The filter cloth for the flat side panel of a pool robot's debris basket, one in each of two baskets, 10,000 a year.

- The panel is a plastic grid with six windows, three across and two up, each 63 mm wide and 76 mm high, with 5 mm bars between them.
- The cloth covers all six and must be held along its whole edge. It may reach over a field of 210 x 170 mm, centred on the windows.
- It must stop grains of 200 µm and let water through with little loss.
- Wet leaves press on it, up to 1 kg in the basket, and owners rinse it with a hose.
- Chlorinated and salt water.

One sheet over all six windows is simpler than six pieces, and the bars then hold it in the middle as well. The windows with their bars measure 199 x 157 mm. A lap of 3 mm all round gives the panel an edge to grip, so the sheet is 205 x 163 mm, inside the field allowed.

The cloth is woven polyester with 180 µm openings, 0.5 mm thick. That stops the 200 µm grains with a little in hand; a finer weave would only cost flow and clog sooner. Polyester takes up hardly any water, so it stays taut.

A plain rectangle with no holes is cut from the roll with a steel-rule die. The panel is then moulded onto it, which grips the lap and the cloth along every bar without glue or stitching.

CAD program (CadQuery, mm):

```python
"""Panel mesh, drawn flat on z = 0. Its y is the height above the pool floor, so the middle of the windows lies at x = 0, y = 120."""

import cadquery as cq

MESH_T, MESH_LAP = 0.5, 3  # woven 180 micron polyester, drawn as a closed sheet
PANEL_WINDOWS, PANEL_WINDOW, PANEL_BAR, PANEL_WINDOW_Z = (3, 2), (63, 76), 5, 120


def panel_mesh_outline():
    x, z = [(n * (size + PANEL_BAR) - PANEL_BAR) / 2 + MESH_LAP for n, size in zip(PANEL_WINDOWS, PANEL_WINDOW)]
    return [(-x, PANEL_WINDOW_Z - z), (x, PANEL_WINDOW_Z - z), (x, PANEL_WINDOW_Z + z), (-x, PANEL_WINDOW_Z + z)]


outline = panel_mesh_outline()

result = cq.Workplane("XY").polyline(outline).close().extrude(MESH_T)
```
